- Seals a cable receptacle to the top of a motor against coolant spray, IP65. Two a motor, 24,000 a year.
- Above it: the receptacle's flange, 34 mm square with 4 mm corners, and four M3 screws on a 26 mm square. A round tail 20 mm across hangs down through the middle.
- Below it: a milled aluminium face, 34 mm square, with a central opening of up to 28.6 mm. The screw threads are blind.
- All positions are from the centre of the receptacle.
- The fitted gap between flange and face is 0.8 mm.
- Temperature from -20 to 100 °C.

At the middle of each side, the opening leaves 2.7 mm of metal. An O-ring groove would not fit there with walls on both sides, so a flat gasket covers the whole face.

It is NBR, which stands coolant and oil, cut from 1 mm sheet on a steel-rule die. Squeezed to 0.8 mm, it is compressed by 20%. Nothing stops the flange at that gap, so the screws' tightening torque has to be controlled.

The outline follows the receptacle's flange, so nothing sticks out beyond it. The centre hole is 21 mm, 0.5 mm clear of the tail all round. The rubber therefore also covers the flange's underside inside the opening. The four screw holes are 3.4 mm. Water can creep past the screws into these holes. They need no seal of their own, because the threads below are blind and the squeezed rubber between each hole and the opening keeps the water out. This is the narrowest sealing band: the hole's centre is 18.4 mm out, which leaves 18.4 - 1.7 - 14.3 = 2.4 mm.

CAD program (CadQuery, mm):

```python
"""Connector gasket."""

import cadquery as cq

CLEAR = {3: 3.4, 4: 4.5, 5: 5.5}
PEDESTAL_W = 34
SOCKET_PITCH = 26
SOCKET_CORNER = 4
GASKET_T = 1
GASKET_BORE = 21
SOCKET_SCREWS = [(sx * SOCKET_PITCH / 2, sy * SOCKET_PITCH / 2) for sx, sy in ((1, 1), (-1, 1), (-1, -1), (1, -1))]


gasket = (
    cq.Workplane("XY")
    .rect(PEDESTAL_W, PEDESTAL_W)
    .extrude(GASKET_T)
    .edges("|Z")
    .fillet(SOCKET_CORNER)
)
gasket = gasket.cut(cq.Workplane("XY").pushPoints(SOCKET_SCREWS).circle(CLEAR[3] / 2).extrude(GASKET_T))
gasket = gasket.cut(cq.Workplane("XY").circle(GASKET_BORE / 2).extrude(GASKET_T))

result = gasket
```
